Close one end of a welded frame that rolls 15° each way about a shaft. The shaft's axis is the datum, y sideways and z up.

- Two 40 mm square tubes end on the plate, at y ±185, from z -17 to 23.
- A 48 mm hub for the shaft is welded in at the datum.
- A load cell is held by an M10 bolt at (-120, 0), and pushes squarely on the plate with up to 1,650 N.
- Three cables pass at y -80, 93 and 125, z 6, each in a bush for a 22 mm hole.
- A rubber flap and a cover over it rest on the top edge at z 42, held by M4 screws from above at y ±60 and ±180.

An actuator tube, 34 mm across, lies beneath and does not roll. Its centre is at z -77, and moves between y 104 and 113 as the table bends sideways. Indoors, painted, 120 a year.

A flat 10 mm plate of S235, laser-cut, does this without a bend. Ten millimetres also lets the top edge take M4 threads, 14 mm deep, so the cover needs no brackets.

It is 420 mm wide, 5 mm past each tube for the weld. The lower edge lies at z -24. At full roll it then passes the actuator's tube by 4 mm at the least; 10 mm deeper, it would strike. But the hub's hole reaches z -24.1 and would break through that edge. So the plate has a local keel down to -34 in the middle, which leaves 10 mm under the hub.

The load cell's push bends the plate between tube and hub, a span of 141 mm with the load 45 mm from the tube: 1,650 × 45 × 96 / 141 = 51 N m. Beside the bolt hole 55 mm of height remains, for a stress of 55 MPa.

CAD program (FreeCAD, mm):

```python
"""Head end plate, drawn flat with the shaft's axis at the origin: x is the brief's y, y is its z, and z runs through the thickness toward the tubes."""

import math
import FreeCAD as App
import Part
from FreeCAD import Vector

ROLL_Z = 420
ROLL_TUBE = (40, 40, 5)  # width, height, wall
PLATE = 10
CLEAR = {3: 3.4, 4: 4.5, 5: 5.5, 6: 6.6, 8: 9, 10: 11, 12: 13.5}
PITCH = {3: 0.5, 4: 0.7, 5: 0.8, 6: 1, 8: 1.25, 10: 1.5, 12: 1.75, 20: 2.5}
LEAD_HOLE = 22  # passes the largest plug, the roll actuator's, which is 20 across its corners and latch
HUB_D = 48
ROLL_TUBE_Y = 185
HEAD_PLATE_TOP = ROLL_Z + 42
END_PLATE_LOW = ROLL_Z - 24
END_PLATE_KEEL = ROLL_Z - 34
PULL_Y = -120
LEAD_Z, ROLL_LEAD_HOLE_Y, ANGLE_LEAD_HOLE_Y = ROLL_Z + 6, 125, 93  # where the leads pass the head end plate
FLAP_SCREWS_Y = (-180, -60, 60, 180)
COMPACT = dict(dead=112, gear=42, gear_end=50, tube=34, rod=20, motor=38, motor_end=120, off=40)
MOTOR_OFF = COMPACT["off"]
TO_FAR = App.Rotation(Vector(1, 0, 0), -90)


def tan(degrees):
    return math.tan(math.radians(degrees))


def plate(corners, thickness, holes=()):
    """A flat piece through corners (x, y, corner radius) with round holes (x, y, diameter), standing on z = 0."""
    points = [Vector(x, y, 0) for x, y, r in corners]
    flat = Part.Face(Part.makePolygon(points + points[:1])).extrude(Vector(0, 0, thickness))
    for x, y, r in corners:
        middle = Vector(x, y, thickness / 2)
        flat = flat.makeFillet(r, [e for e in flat.Edges if (e.CenterOfMass - middle).Length < 0.001])
    for x, y, d in holes:
        flat = flat.cut(Part.makeCylinder(d / 2, thickness + 2, Vector(x, y, -1)))
    return flat


def blind_thread(d, depth):
    """A tapped hole from z = 0 down: the thread, then the tap drill's run-out and point."""
    core, deep = (d - PITCH[d]) / 2, depth + 3 * PITCH[d]
    down = Vector(0, 0, -1)
    thread = Part.makeCylinder(d / 2, depth, Vector(0, 0, 0), down)
    run_out = Part.makeCylinder(core, deep - depth, Vector(0, 0, -depth), down)
    point = Part.makeCone(core, 0, core / tan(59), Vector(0, 0, -deep), down)
    return thread.multiFuse([run_out, point]).removeSplitter()


def end_plate_outline(top_z):
    y, low, keel, top = ROLL_TUBE_Y + ROLL_TUBE[0] / 2 + 5, END_PLATE_LOW - ROLL_Z, END_PLATE_KEEL - ROLL_Z, top_z - ROLL_Z
    return [(-y, low, 3), (-55, low, 20), (-25, keel, 20), (25, keel, 20), (55, low, 20), (y, low, 3), (y, top, 3), (-y, top, 3)]


END_PLATE_LEADS = (ROLL_LEAD_HOLE_Y, ANGLE_LEAD_HOLE_Y, PULL_Y + MOTOR_OFF)

piece = plate(end_plate_outline(HEAD_PLATE_TOP), PLATE, [(0, 0, HUB_D + 0.2), (PULL_Y, 0, CLEAR[10]), *[(y, LEAD_Z - ROLL_Z, LEAD_HOLE) for y in END_PLATE_LEADS]])
for y in FLAP_SCREWS_Y:
    screw = blind_thread(4, 14)
    screw.Placement = App.Placement(Vector(y, HEAD_PLATE_TOP - ROLL_Z, PLATE / 2), TO_FAR)
    piece = piece.cut(screw)

result = piece
Part.show(result)
```
